The deck carries the jaws of a two-carton side clamp, with their cylinders and sensors. Datum: centre of its top face; y runs along the grip.

- Above: a 536 x 560 frame of slotted profile, M8 at (±248,±65) and (±136,±260).
- Below: four rails at x ±46 and ±226, each with M4 screws at y -237, -177 and -117; two jaw bars, M8 at y 165, x ±136 ±31 and ±95.
- On top: two cylinder blocks, M8 from below at y -36, x ±136 ±11; a sensor box, M4 at (±84,205).
- Through it: M18x1 sensors at (±136,40); drive lugs, 60 wide, at x ±136, sweeping y -149 to -224.

Each jaw grips with 1,050 N, centred 210 below the deck's mid-thickness; its cylinder pulls 43 above it. The clamp's mass comes off the robot's payload. 300 a year.

Mass counts against the cartons, so the deck is aluminium 6061-T6. It is 12 mm thick, laser-cut to the frame's outline, then drilled and tapped. That thickness also gives the screws of rails, jaw bars and sensor box full threads, without nuts.

Each grip bends its half of the deck with 1,050 x 0.21 = 220 N m, and between the rails and the cylinder block, where the cylinder's own lever is added, with 1,050 x 0.253 = 266 N m. Beside the middle opening 193 mm of width remain, less the 18 mm sensor hole. The stress is about 53 MPa at that hole, and 57 MPa over the full 193 mm on the rails' side of the block, even without the frame's help.

That opening, 150 x 210 mm, saves 1 kg. Two more, 74 x 96 mm, let the drive lugs through with 7 mm at the sides and at least 10 at the ends of travel.

Rails, bars, blocks and sensors all take their places from holes in this one plate, so only the play of their screws is left to align.

The part in OpenSCAD (millimetres):

```openscad
// Gripper deck. z = 0 is its underside; the brief's datum, the top face, lies at z = 12.

$fn = 96;

PROFILE = 40;
FRAME = [536, 560];
DECK_T = 12;
JAW_T = 10;
JAW_X = 136;
JAW_Y = 125;
RAIL_X = 90;
RAIL_Y = -177;
JAW_TRAVEL = [-10, 40];
DRIVE_LUG = [60, 25];
LUG_FACE = -34;
CYLINDER_L = 95;
CYLINDER_NOSE = 8;
CYLINDER_BLOCK = [68, 70, 20];
JAW_BAR = [260, 60];
SENSOR_BOX_Y = 205;
SENSOR_BOX_HOLES = 168;
M8_CLEAR = 9;

SIDE_BEAM_X = FRAME[0] / 2 - PROFILE;
CROSS_BEAM_Y = FRAME[1] / 2 - PROFILE / 2;
SIDE_POINTS = [for (x = [-1, 1], y = [-65, 65]) [x * (SIDE_BEAM_X + PROFILE / 2), y]];
CROSS_POINTS = [for (y = [-1, 1], x = [-JAW_X, JAW_X]) [x, y * CROSS_BEAM_Y]];
RAIL_POINTS = [for (i = [-1, 1], j = [-1, 1]) [i * JAW_X + j * RAIL_X, RAIL_Y]];
BAR_X = [-95, -31, 31, 95];
BLOCK_X = [-11, 11];
BAR_Y = JAW_Y + JAW_T + JAW_BAR[1] / 2;
CYLINDER_REAR = -JAW_Y + LUG_FACE - JAW_TRAVEL[0] + CYLINDER_NOSE + CYLINDER_L;
SENSOR_Y = 40;
SENSOR_D = 18;

module oblong(width, height, r, x = 0, y = 0) {
    translate([x, y])
        offset(r = r)
            square([width - 2 * r, height - 2 * r], center = true);
}

module holes(at, d) {
    for (p = at)
        translate(p)
            circle(d = d);
}

module deck_holes() {
    // rails
    holes([for (p = RAIL_POINTS, k = [-1, 0, 1]) p + [0, k * 60]], 4);
    // bars
    holes([for (i = [-1, 1], x = BAR_X) [i * JAW_X + x, BAR_Y]], 8);
    // beams
    holes(concat(SIDE_POINTS, CROSS_POINTS), M8_CLEAR);
    // blocks
    holes([for (i = [-1, 1], x = BLOCK_X) [i * JAW_X + x, CYLINDER_REAR + CYLINDER_BLOCK[2] / 2]], M8_CLEAR);
    // box
    holes([for (i = [-1, 1]) [i * SENSOR_BOX_HOLES / 2, SENSOR_BOX_Y]], 4);
    // sensors
    holes([for (i = [-1, 1]) [i * JAW_X, SENSOR_Y]], SENSOR_D);
}

module deck_shape() {
    difference() {
        oblong(FRAME[0], FRAME[1], 6);
        for (way = [-1, 1])
            oblong(DRIVE_LUG[0] + 14, 96, 8, way * JAW_X, -JAW_Y + LUG_FACE - 28);
        oblong(150, 210, 20, 0, 10);
    }
}

linear_extrude(height = DECK_T)
    difference() {
        deck_shape();
        deck_holes();
    }
```
